A pair of angular contact bearings sits in a 28 H7 bore and gets its preload only when the outer rings are clamped solid. This part clamps them, and it also carries a rubber-like end bumper. All depths are from the housing's front face. The bearings' front is 1.5 mm inside it, give or take their width tolerance. The outer rings may be touched only outside 23 mm, and a 16 mm screw and collar turn through the middle. The housing offers four M4 threads on a 40 mm circle. The bumper is 44 mm across, lies flat on the front over those screws, pilots with a 22.7 mm spigot 2 mm long, and is held by two M3 at 16.5 mm either side of the axis, midway between the M4. The screw can pull outward with 1,040 N, and the carriage can push inward as hard. Yearly need: 1,000.

The clamping must reach the rings and nothing else. A nose 2 mm long goes 1.5 mm into the bore, so the flange stands 0.5 mm off the housing and the screws always press on the bearings, whatever their exact width. The nose is 0.04 mm under 28, and its 23 mm bore keeps it off the inner rings.

It is a round part, so I turn it from 6061-T6. Nose, face and bore come from one chucking, which keeps the pressing face square to the pilot. The holes are milled afterwards.

The outward pull puts 260 N on each M4. Their heads sink into 4.5 mm counterbores so that the bumper lies flat over them, and an outside diameter of 52 leaves about 2 mm beyond the counterbores. A thickness of 9.5 mm keeps 5 mm under the heads and gives the bumper's M3 ample thread. The bumper's spigot uses the same 23 mm bore.

The model, in FreeCAD:

```python
"""Bearing retainer. z = 0 is the back of the flange, 0.5 mm in front of the housing's face; +z points away from the housing."""

import math
import FreeCAD as App
import Part
from FreeCAD import Vector

CLEAR = {3: 3.4, 4: 4.5, 5: 5.5, 6: 6.6}
SPOT = {3: 6, 4: 8, 6: 11}  # counterbores for cap screws
LEAD_IN = 0.5  # chamfer on bores and spigots
SLIP = 0.04  # off the diameter of a spigot
FIXED_D = 28
ABUTMENT_D = 23  # touches outer rings only
RETAINER_D, RETAINER_T = 52, 9.5
RETAINER_NOSE = 2
RETAINER_PCD = 40
SINK_M4 = 4.5  # depth of the counterbores for M4
BUMPER_Y = 16.5
BUMPER_HOLES = [(0, side * BUMPER_Y) for side in (-1, 1)]


def on_circle(diameter, angles=(45, 135, 225, 315)):
    return [(diameter / 2 * math.cos(math.radians(a)), diameter / 2 * math.sin(math.radians(a))) for a in angles]


def rim(part, radius, z):
    """The round edge of that radius at that height."""
    return [e for e in part.Edges if isinstance(e.Curve, Part.Circle)
            and abs(e.Curve.Radius - radius) < 1e-3 and abs(e.Curve.Center.z - z) < 1e-3]


def through_hole(radius, x=0, y=0):
    return Part.makeCylinder(radius, RETAINER_NOSE + RETAINER_T + 2, Vector(x, y, -RETAINER_NOSE - 1))


retainer = Part.makeCylinder(RETAINER_D / 2, RETAINER_T)
nose = Part.makeCylinder((FIXED_D - SLIP) / 2, RETAINER_NOSE, Vector(0, 0, -RETAINER_NOSE))  # presses the outer rings
retainer = retainer.fuse(nose).removeSplitter()
retainer = retainer.cut(through_hole(ABUTMENT_D / 2))
retainer = retainer.makeChamfer(
    LEAD_IN,
    rim(retainer, RETAINER_D / 2, 0) + rim(retainer, RETAINER_D / 2, RETAINER_T)
    + rim(retainer, (FIXED_D - SLIP) / 2, -RETAINER_NOSE) + rim(retainer, ABUTMENT_D / 2, RETAINER_T))

for x, y in on_circle(RETAINER_PCD):
    retainer = retainer.cut(through_hole(CLEAR[4] / 2, x, y))
    retainer = retainer.cut(Part.makeCylinder(SPOT[4] / 2, SINK_M4 + 1, Vector(x, y, RETAINER_T - SINK_M4)))
for x, y in BUMPER_HOLES:
    retainer = retainer.cut(through_hole(3 / 2, x, y))

result = retainer
Part.show(result)
```
